- The fixed axle on which a coffee grinder's crank knob spins, and which keeps the knob on.
- Datum: top face of the steel crank arm, z = 0.
- Arm: 3 mm thick, with a 5 mm hole countersunk at 90° to 5.8 mm on top.
- Plastic round the arm leaves an 11 mm hole about the pin, 1.5 mm deep above the arm and 2 mm deep below. Nothing may stand out underneath.
- Knob: foot at z = 1.5, bore 8.2 mm at the foot and 8.5 mm at the top, bearing length 16 mm. It must turn freely. The hollow above the bearing is about 20 mm wide and free up to z = 23.
- Worst load: 36 N sideways at the knob's mid-height, z = 15.5.
- Permanent joint; damp hands.
- 50,000 pieces a year.

The weak place is where the pin enters the arm. There 36 N × 15.5 mm = 558 N mm bends the 5 mm tail, which gives 45 MPa. A 0.4 mm root radius, lying in the hole's countersink, eases the corner.

Above the arm the pin is 8 mm thick, so its shoulder stands on the arm round the hole. It runs 18 mm to the head: 1.5 mm to reach the knob, 16 mm of bearing and 0.5 mm of end play. The head is 11 mm across and 2 mm high, and overlaps the top of the knob's bore by 1.3 mm all round.

Cold heading suits a stepped pin in this number, and stainless 304 wire is ductile enough both for that and for riveting. The riveted end is 7.5 mm across and 1.5 mm high, so it stays 0.5 mm inside the plastic's underside.

The model, in CadQuery:

```python
"""Knob pin. As riveted: the tail has swollen to fill the blade's hole."""

import cadquery as cq

BLADE_T = 3
COVER_T = 1.5
KNOB_BEARING = 16
PIN_D, PIN_HEAD_D, PIN_HEAD_H, TAIL_D, TAIL_ROOT, RIVET_D, RIVET_H = 8, 11, 2, 5, 0.4, 7.5, 1.5
RIVET_ROUND = 1
PIN_L = COVER_T + KNOB_BEARING + 0.5

end = -BLADE_T - RIVET_H
pin = (
    cq.Workplane("XZ")
    .moveTo(0, end)
    # riveted end
    .lineTo(RIVET_D / 2 - RIVET_ROUND, end)
    .tangentArcPoint((RIVET_D / 2, end + RIVET_ROUND), relative=False)
    .lineTo(RIVET_D / 2, -BLADE_T)
    # tail, with its root rounded into the shoulder
    .lineTo(TAIL_D / 2, -BLADE_T)
    .lineTo(TAIL_D / 2, -TAIL_ROOT)
    .tangentArcPoint((TAIL_D / 2 + TAIL_ROOT, 0), relative=False)
    # pin and head
    .lineTo(PIN_D / 2, 0)
    .lineTo(PIN_D / 2, PIN_L)
    .lineTo(PIN_HEAD_D / 2, PIN_L)
    .lineTo(PIN_HEAD_D / 2, PIN_L + PIN_HEAD_H - 0.5)
    .lineTo(PIN_HEAD_D / 2 - 0.5, PIN_L + PIN_HEAD_H)
    .lineTo(0, PIN_L + PIN_HEAD_H)
    .close()
    .revolve(360, (0, 0, 0), (0, 1, 0))
)

result = pin
```
